This housing holds the output bearings and the fixed ring gear of a robot joint. Measured from its rear end, ball bearings of 30 x 37 x 4 mm lie at 0 to 4 and 10.2 to 14.2 mm; the steel ring gear, 36.06 mm across, lies at 4.6 to 9.6 mm, has a 36.9 mm collar behind it and a keyway 2.05 mm wide down to a radius of 17.4 mm, and brings 4.8 N m at up to 80 °C. The housing plugs into a sleeve, 43 mm inside and 46 outside, whose rim is at 8.7 mm and whose eight radial M2 screws lie at 5.7 mm, while at 13.2 mm a front ring and a link are held by eight M2 and eight M3 screws, alternating every 22.5° on a 41.5 mm circle, the M2 in line with the radial screws; 5,000 a year.

The bearings must share one axis, so I turn the housing from 6061-T6 tube and mask its seats when it is anodised. A rib 0.6 mm thick, 34.4 mm in bore, stops the gear on one side and the front bearing on the other.

The gear's seat is 36.0 mm, an interference of 0.06 mm. At 80 °C aluminium outgrows steel by 12e-6 x 36 x 60 = 0.026 mm, so the fit stays tight. A 2 mm cross hole takes a key pin; with no help from the press, the 267 N at the gear's rim would put 85 MPa of shear on it. The wider bore behind lets the gear turn until its keyway finds the pin.

The M3 threads keep about 0.75 mm of metal on each side, between bearing seat and rim. A groove 1.4 mm wide below the band lets the taps run out. The spigot is 42.94 mm, because the pressed gear swells it.

The part in CadQuery (millimetres):

```python
"""Gear housing."""

import math
import cadquery as cq

LEAD = 0.3  # lead-in chamfer
GEARBOX_PLAY = 0.06  # the pressed ring gear swells this spigot by up to 0.035
PRESS = 0.02
M2 = 2
M3 = 3
CASE_D = 46
COVER_H = 5
SLEEVE_H = 32
BAND_H = 4.5
RING_PCD = 41.5
RING_HOLES = 8
SCREW_ANGLE = 180 / RING_HOLES
RADIAL_DROP = 3  # radial screws below the sleeve's rim
SLEEVE_BORE = 43
NECK_D, NECK_H = 39.6, 3.6  # round the rear carrier bearing
RUNOUT_D, RUNOUT_W = 38.2, 1.4  # groove that the band's taps run out into
MAIN_OD = 37
MAIN_W = 4
MAIN_PROUD = 1  # the output bearing pilots the front ring
GEAR_W = 5
RING_GEAR_SEAT = 36
RING_GEAR_MOUTH = 36.2  # the ring gear turns freely here, until its keyway has found the key
RIB_BORE = 34.4
KEY_D = 2
KEY_ANGLE = 180
THRUST_T = 0.2
PLANET_FLOAT = 0.1  # on each side
POST_H = GEAR_W + 2 * (THRUST_T + PLANET_FLOAT)
Z_BAND = COVER_H + SLEEVE_H
Z_RADIAL = Z_BAND - RADIAL_DROP
Z_RING = Z_BAND + BAND_H
Z_MAIN = Z_RING + MAIN_PROUD - MAIN_W
Z_FLANGE = Z_MAIN - LEAD
Z_POST = Z_FLANGE - POST_H
Z_GEAR = Z_POST + THRUST_T + PLANET_FLOAT
Z_HOUSING = Z_POST - LEAD - MAIN_W
HOUSING_H = Z_RING - Z_HOUSING
SPIGOT_H = Z_BAND - Z_HOUSING
HOUSING_OUTSIDE = [
    (NECK_D, 0, LEAD), (NECK_D, NECK_H, 0),
    (SLEEVE_BORE - GEARBOX_PLAY, NECK_H, LEAD), (SLEEVE_BORE - GEARBOX_PLAY, SPIGOT_H, 0),
    (CASE_D, SPIGOT_H, 0), (CASE_D, HOUSING_H, LEAD),
]
HOUSING_INSIDE = [
    (MAIN_OD - PRESS, 0, LEAD), (MAIN_OD - PRESS, Z_RADIAL - Z_HOUSING - 3 * LEAD, 0),
    (RING_GEAR_MOUTH, Z_RADIAL - Z_HOUSING - 2 * LEAD, 0),
    (RING_GEAR_SEAT, Z_RADIAL - Z_HOUSING - LEAD, 0), (RING_GEAR_SEAT, Z_GEAR + GEAR_W - Z_HOUSING, 0),
    (RIB_BORE, Z_GEAR + GEAR_W - Z_HOUSING, 0), (RIB_BORE, Z_MAIN - Z_HOUSING, 0),
    (MAIN_OD - PRESS, Z_MAIN - Z_HOUSING, 0), (MAIN_OD - PRESS, HOUSING_H, LEAD),
]


def polar(radius, degrees):
    return (radius * math.cos(math.radians(degrees)), radius * math.sin(math.radians(degrees)))


def half_section(outside, inside):
    """Half the section of a turned piece, on the XZ plane."""
    corners = outside + inside[::-1]
    spots = [cq.Vector(d / 2, z, 0) for d, z, _ in corners]
    points = []
    for i, (_, _, edge) in enumerate(corners):
        spot = spots[i]
        if edge:
            for neighbour in (spots[i - 1], spots[(i + 1) % len(spots)]):
                points.append(spot + (neighbour - spot).normalized() * edge)
        else:
            points.append(spot)
    return cq.Workplane("XZ").polyline(points).close()


RING_HOLE_SPOTS = [polar(RING_PCD / 2, 360 * k / RING_HOLES) for k in range(RING_HOLES)]
SCREW_ANGLES = [SCREW_ANGLE + 360 * k / RING_HOLES for k in range(RING_HOLES)]
RING_SCREWS = [polar(RING_PCD / 2, angle) for angle in SCREW_ANGLES]


def from_outside(angle, radius, z):
    """Workplane at a radius, facing outwards."""
    return cq.Workplane(cq.Plane(
        origin=(*polar(radius, angle), z), xDir=(0, 0, 1), normal=(*polar(1, angle), 0)
    ))


housing = half_section(HOUSING_OUTSIDE, HOUSING_INSIDE).revolve(360, (0, 0), (0, 1))
housing = housing.cut(
    cq.Workplane("XY", origin=(0, 0, SPIGOT_H))
    .circle(CASE_D / 2)
    .circle(RUNOUT_D / 2)
    .extrude(-RUNOUT_W)
)
for spots, thread in ((RING_HOLE_SPOTS, M3), (RING_SCREWS, M2)):
    housing = housing.cut(
        cq.Workplane("XY", origin=(0, 0, SPIGOT_H))
        .pushPoints(spots)
        .circle(thread / 2)
        .extrude(BAND_H)
    )
for angles, size in ((SCREW_ANGLES, M2), ([KEY_ANGLE], KEY_D)):
    for angle in angles:
        housing = housing.cut(
            from_outside(angle, RIB_BORE / 2, Z_RADIAL - Z_HOUSING)
            .circle(size / 2)
            .extrude((CASE_D - RIB_BORE) / 2)
        )

result = housing
```
